Three of these lifts raise and lower the specimen platform of a microscope, so we need 600 a year. Each turns the small stroke of a piezo stack into height.

The stack is 5 × 5 × 36 mm, lies flat and grows 36 µm at 120 V. It must never be pulled, so it needs a preload that stays well above the working load. A strain gauge and leads sit on its side.

The lift stands between the frame's floor and the platform, which must be 11.5 mm apart once the preload is set. Both are 2.5 mm thick there and take two M2 × 5 countersunk screws, 5 mm apart across the stack's axis and central on its length. The platform has to move at least 0.15 mm without play or wear. With the specimen centred, each lift carries up to 2.5 N. If someone leans on the platform, a curb stops it at 11.0 mm.

The nearest wall is 7.5 mm from the stack's axis. It runs at 20 to 40 °C.

A 36 µm stroke has to become at least 150 µm with no play, so I use a one-piece rhombus of four thin leaves around the stack. The leaves slope 1 in 7, so the ideal stroke is 7 × 36 = 252 µm, downward as the stack grows. Bending takes some of it.

The leaves are 0.4 mm thick, 10 mm wide and 15.4 mm long. An M3 screw in one end block presses the stack until the height falls from 12 to 11.5 mm. That takes 7 × 24EIδ/L³ = 7 × 24 × 197,000 × 0.053 × 0.25 / 15.4³ = 120 N. The load relieves only 7 × 2.5 = 18 N of it.

At full stroke each leaf has bent 0.38 mm: 3Etδ/L² = 3 × 197,000 × 0.4 × 0.38 / 237 = about 380 MPa. Aged 17-4PH stainless steel bears that well. The outside is milled and the window wire-cut after ageing, straight through.

The pads are 2.8 mm thick, so the M2 screws end clear of the stack. The 0.7 mm over and under the stack still leaves 0.2 mm when the curb stops the platform.

The part in CadQuery (millimetres):

```python
"""Lift flexure. A rhombus of four leaves that gets over 0.2 lower as its stack grows by 36 microns."""

import cadquery as cq

GAP = 0.5
STACK = 5
LONG_STACK = 36
LEAF = 0.4
AMPLIFIER, GAIN, STACK_ROOM, STACK_SCREW_L = (10, 44, 12), 7, 0.7, 4
LIFT_SCREW = (0, (LONG_STACK - GAP) / 2 + STACK_SCREW_L, 0)  # turned in until the flexure gauges 11.50 high, which gives 120 N and a level platform
PAD_SCREWS = [(x, 0) for x in (-2.5, 2.5)]


def both_sides(half):
    return half + [(-y, z) for y, z in reversed(half)]


def prism(quarter):
    """The outline with this quarter, through the full width."""
    half = [(y, -z) for y, z in reversed(quarter)] + quarter
    return cq.Workplane("YZ").polyline(both_sides(half)).close().extrude(AMPLIFIER[0] / 2, both=True)


end, pad, top, inner = (LONG_STACK + GAP) / 2, 3, AMPLIFIER[2] / 2, STACK / 2 + STACK_ROOM
knee = inner + (end - pad) / GAIN  # drawn as cut, though the preload lowers it and the platform by 0.5
outside = [(AMPLIFIER[1] / 2, inner + LEAF), (end, inner + LEAF), (pad, knee + LEAF), (pad, top)]
inside = [(end, inner), (pad, knee), (pad, inner)]

pad_holes = cq.Workplane("XY").pushPoints(PAD_SCREWS).circle(2 / 2).extrude(top + 1, both=True)
lift_hole = (
    cq.Workplane("XZ", origin=LIFT_SCREW)
    .workplane(offset=-1)
    .circle(3 / 2)
    .extrude(STACK_SCREW_L + 1)
)

result = prism(outside).cut(prism(inside)).cut(pad_holes).cut(lift_hole)
```
